- Plain bearing for the tilt axis of a robot's head, one at each end; 6,000 a year.
- Datum: the shoulder on the steel axle where its journal begins.
- Journal: 4.44 mm in diameter, at least 3.5 mm long, of which a chamfer at its end may take 0.4 mm.
- Housing: a rib in each half of a plastic head. Together they form a hole of 8.04 mm from 1.2 to 2.8 mm beyond the shoulder, and they close round the part at assembly.
- A circuit board begins 5.1 mm beyond the shoulder.
- Radial load about 20 N, with light side thrust toward the rib.
- Movement ±30° at 30° a second, for years, without oil or noise.

Slow swinging under 20 N with no oil suits acetal on steel. The shortest journal bears on 3.0 mm of the bush, from the flange's face to the journal's chamfer, so the pressure is only 20 / (4.5 x 3.0) = 1.5 MPa. The bush is turned from bar, which needs no mould for such a simple shape.

The bore is 4.5 mm, leaving 0.06 mm on the journal. The body is 8 mm across, so the two ribs close on it with almost no play.

A flange 11 mm across and 1 mm thick lies between the axle's shoulder and the rib, with 0.1 mm free on each side. It takes the side thrust and keeps the steel shoulder off the plastic rib. The closed ribs and the shoulder trap the bush, so it needs no fastener.

It is 3.7 mm long overall. That passes right through the rib, covers the short journal and stays 1.3 mm clear of the board. A 0.3 mm chamfer marks the outer end.

CAD program (CadQuery, mm):

```python
"""Tilt bush. Z runs outward along the axle, whose shoulder is at z = 15.3."""

import cadquery as cq

BUSH_START, BUSH_FLANGE, BUSH_END, BUSH_D, BUSH_FLANGE_D, BUSH_BORE = 15.4, 16.4, 19.1, 8, 11, 4.5

result = (
    cq.Workplane("XY", origin=(0, 0, BUSH_START))
    .circle(BUSH_FLANGE_D / 2)
    .extrude(BUSH_FLANGE - BUSH_START)
    .faces(">Z")
    .workplane()
    .circle(BUSH_D / 2)
    .extrude(BUSH_END - BUSH_FLANGE)
    .faces(">Z")
    .edges()
    .chamfer(0.3)
    .faces(">Z")
    .workplane()
    .hole(BUSH_BORE)
)
```
